This part holds a drone's camera between two fixed cheeks and lets the pilot set its tilt by hand, over 35 degrees. Datum: the tilt axis, midway between the cheeks, which stand 14 mm apart.

A 2 mm knurled pin comes in from each side on the axis and goes 1.8 mm into your part. 2 mm thread-forming screws clamp each side through the cheeks, 7.3 mm above and below the axis when the camera is level, and reach 4 mm in.

The camera weighs 3 g and gives off 1 W. Its body is 12.4 mm wide, 13.4 mm high and 1 mm thick, with a barrel 9.5 mm across and 8.1 mm long in front. It is pushed in from behind, must not rattle or twist, and has no screw holes. Allow for crashes at 50 g and for damp. 20,000 a year.

PC-ABS is tough and hardly swells in damp, which matters for a part that must slide between cheeks and grip a barrel. It is moulded along the lens axis; a slide on each side forms the clamp face and its three holes.

The cradle is 13.6 mm wide, so it turns with 0.2 mm of play a side until the screws pull the cheeks in. Four ears reach 9.1 mm above and below the axis to carry the 1.6 mm screw pilots. Channels between them, and a pocket in the front of each, keep the plastic from getting thick.

The bore clears the barrel, and twelve small ribs along it do the gripping. They are nearly free at the rear and bite 0.08 mm at the front, so the camera starts easily and ends tight. The body then rests on the rear face, with two lugs over its top edge to stop it twisting. The front narrows to a 12.6 mm nose round the lens.

CAD program (CadQuery, mm):

```python
"""Camera cradle."""

import cadquery as cq

M2_PILOT = 1.6
BAY_X = 7
CLAMP_R = 7.3
PIVOT_D = 2
PIVOT_GRIP = 0.01
CRADLE_X, CRADLE_H, CRADLE_BACK, CRADLE_FRONT, CRADLE_NOSE, CRADLE_NOSE_D = BAY_X - 0.2, 9.1, 2.4, -4, -6, 12.6
CHANNEL_X, CHANNEL_H, PILOT_DEPTH = 3.3, 7.4, 4.6
BARREL_D = 9.5
CAMERA_H = 13.4
CAMERA_BODY_L = 1
RIBS, RIB_L, RIB_R, RIB_CRUSH = 12, 7.8, 0.5, 0.08


def flipped(rows, x=-1, y=1):
    """The mirror image of a run of corners, in the order in which an outline goes on."""
    return [(x * a, y * b) for a, b in reversed(rows)]


def cradle_face(lean):
    """Four ears for the clamp screws, with a channel between them above and below."""
    corner = [(CRADLE_X, CRADLE_H - lean), (CHANNEL_X + lean, CRADLE_H - lean), (CHANNEL_X + lean - 0.3, CHANNEL_H - lean)]
    half = corner + flipped(corner)
    return half + flipped(half, 1, -1)


cradle = (
    cq.Workplane("XZ", origin=(0, CRADLE_BACK, 0))
    .polyline(cradle_face(0)).close()
    .workplane(offset=CRADLE_BACK - CRADLE_FRONT)
    .polyline(cradle_face(0.15)).close()
    .loft(ruled=True)
)
nose_base = cq.Sketch().rect(2 * CRADLE_X - 0.1, 2 * CHANNEL_H - 0.4).vertices().fillet(3).reset()
nose_tip = cq.Sketch().circle(CRADLE_NOSE_D / 2)
nose = (
    cq.Workplane("XZ", origin=(0, CRADLE_FRONT, 0))
    .placeSketch(nose_base, nose_tip.moved(cq.Location(cq.Vector(0, 0, CRADLE_FRONT - CRADLE_NOSE))))
    .loft()
)
cradle = cradle.union(nose)

# two lugs over the camera's body keep it upright
lugs = (
    cq.Workplane("XY", origin=(0, CRADLE_BACK, CAMERA_H / 2 + 0.05))
    .pushPoints([(side * (CRADLE_X + CHANNEL_X) / 2, 0) for side in (-1, 1)])
    .box(CRADLE_X - CHANNEL_X, CAMERA_BODY_L, CRADLE_H - CAMERA_H / 2 - 0.05, centered=(True, False, False))
)
cradle = cradle.union(lugs)

# the bore clears the lens barrel; crush ribs grip it from end to end
bore = cq.Solid.makeCone(
    BARREL_D / 2 + 0.11,
    BARREL_D / 2 + 0.02,
    CRADLE_BACK - CRADLE_NOSE,
    pnt=cq.Vector(0, CRADLE_BACK, 0),
    dir=cq.Vector(0, -1, 0),
)
rib = cq.Solid.makeCone(RIB_R - 0.07, RIB_R, RIB_L)
ribs = (
    cq.Workplane("XZ", origin=(0, CRADLE_NOSE + RIB_L, 0))
    .polarArray(BARREL_D / 2 - RIB_CRUSH + RIB_R, 0, 360, RIBS)
    .eachpoint(lambda loc: rib.moved(loc), useLocalCoordinates=True)
)
cradle = cradle.cut(cq.Workplane(obj=bore)).union(ribs)

# a pocket in the front of each ear
pockets = (
    cq.Workplane("XZ", origin=(0, -1.8, 0))
    .rarray(CRADLE_X + CHANNEL_X, 2 * CRADLE_H - 0.6, 2, 2)
    .rect(1.4, 3)
    .extrude(-CRADLE_NOSE)
    .edges("|Y")
    .fillet(0.6)
)
cradle = cradle.cut(pockets)

for x in (CRADLE_X - PILOT_DEPTH, -CRADLE_X):
    pilots = (
        cq.Workplane("YZ", origin=(x, 0, 0))
        .pushPoints([(0, -CLAMP_R), (0, CLAMP_R)])
        .circle(M2_PILOT / 2)
        .extrude(PILOT_DEPTH)
    )
    cradle = cradle.cut(pilots)

pivot = cq.Workplane("YZ").circle((PIVOT_D - PIVOT_GRIP) / 2).extrude(CRADLE_X, both=True)

result = cradle.cut(pivot)
```
